- A radio modem has to sit over the open gap between two frame rails of a mobile robot.
- Rails: 25.4 mm wide, tops level, centres 121 mm apart. Each has two 2.7 mm holes in its top, 140 mm apart lengthwise.
- Datum: the middle of those four holes.
- Radio: 180 g, 130 x 76 x 22 mm, its length along the rails and its centre 2 mm behind the datum. Its two ears take M4 bolts 142 mm apart. It works at 900 MHz with its own aerial.
- Room: 74 mm inboard and 73 mm outboard of the datum; 70 mm above the rails, where an arm swings.
- Collisions reach 10 g, or 18 N on the radio.
- Needed: one a year.

An 18 N load over a 95.6 mm gap is small, so the material is chosen for the radio. Polycarbonate does not screen the aerial as a metal plate under it would, and it takes knocks without cracking.

The shelf is a flat 5 mm sheet, 172 x 142.4 mm, routed in one set-up with 6 mm corners. The sheet rests on both rails and stays inside the room on each side.

Four 4.5 mm holes sit over the rails' holes for 3.5 mm tapping screws, with 1 mm of freedom to take up errors in the welded frame. Two more 4.5 mm holes take the radio's M4 bolts. They lie over the gap, so the nuts fit underneath between the rails.

The part in CadQuery (millimetres):

```python
"""Radio shelf.

The origin is the robot's middle, level with the rails' tops; +x is forward and +y is inboard. The middle of the rails' four holes lies at (-198, -256.8, 0).
"""

import cadquery as cq

SIDES = (-1, 1)  # rear, front
TUBE = 25.4
HALF = TUBE / 2
LEXAN = 5
CLEAR = {3: 3.4, 4: 4.5, 5: 5.5, 6: 6.6, 8: 8.5, 10: 10.5}  # bolt holes
WIDTH = 660
OUTER_Y = WIDTH / 2 - HALF
INNER_Y = OUTER_Y - 121
FRAME_YS = (-OUTER_Y, -INNER_Y, INNER_Y, OUTER_Y)
BAY_Y = INNER_Y - HALF  # half width of the middle bay
CHANNEL_IN, CHANNEL_OUT = INNER_Y + HALF, OUTER_Y - HALF  # the open gap between the rails, as distances from the robot's middle
CHANNEL_Y = (CHANNEL_IN + CHANNEL_OUT) / 2
RADIO = dict(length=130, width=76, height=22, holes=142, places=((-200, -CHANNEL_Y),))
RADIO_SHELF_XS, RADIO_SHELF_SCREW_XS = (-284, -112), (-268, -128)


def unit_screws(unit):
    return [(x + s * unit["holes"] / 2, y) for x, y in unit["places"] for s in SIDES]


SHELF_SCREWS = [(x, y) for x in RADIO_SHELF_SCREW_XS for y in FRAME_YS[:2]]

result = (
    cq.Workplane("XY")
    .center(sum(RADIO_SHELF_XS) / 2, -CHANNEL_Y)
    .rect(RADIO_SHELF_XS[1] - RADIO_SHELF_XS[0], WIDTH / 2 - BAY_Y - 4)
    .extrude(LEXAN)
    .edges("|Z")
    .fillet(6)
    .faces(">Z")
    .workplane(origin=(0, 0, 0))
    .pushPoints(SHELF_SCREWS + unit_screws(RADIO))
    .hole(CLEAR[4])
)
```
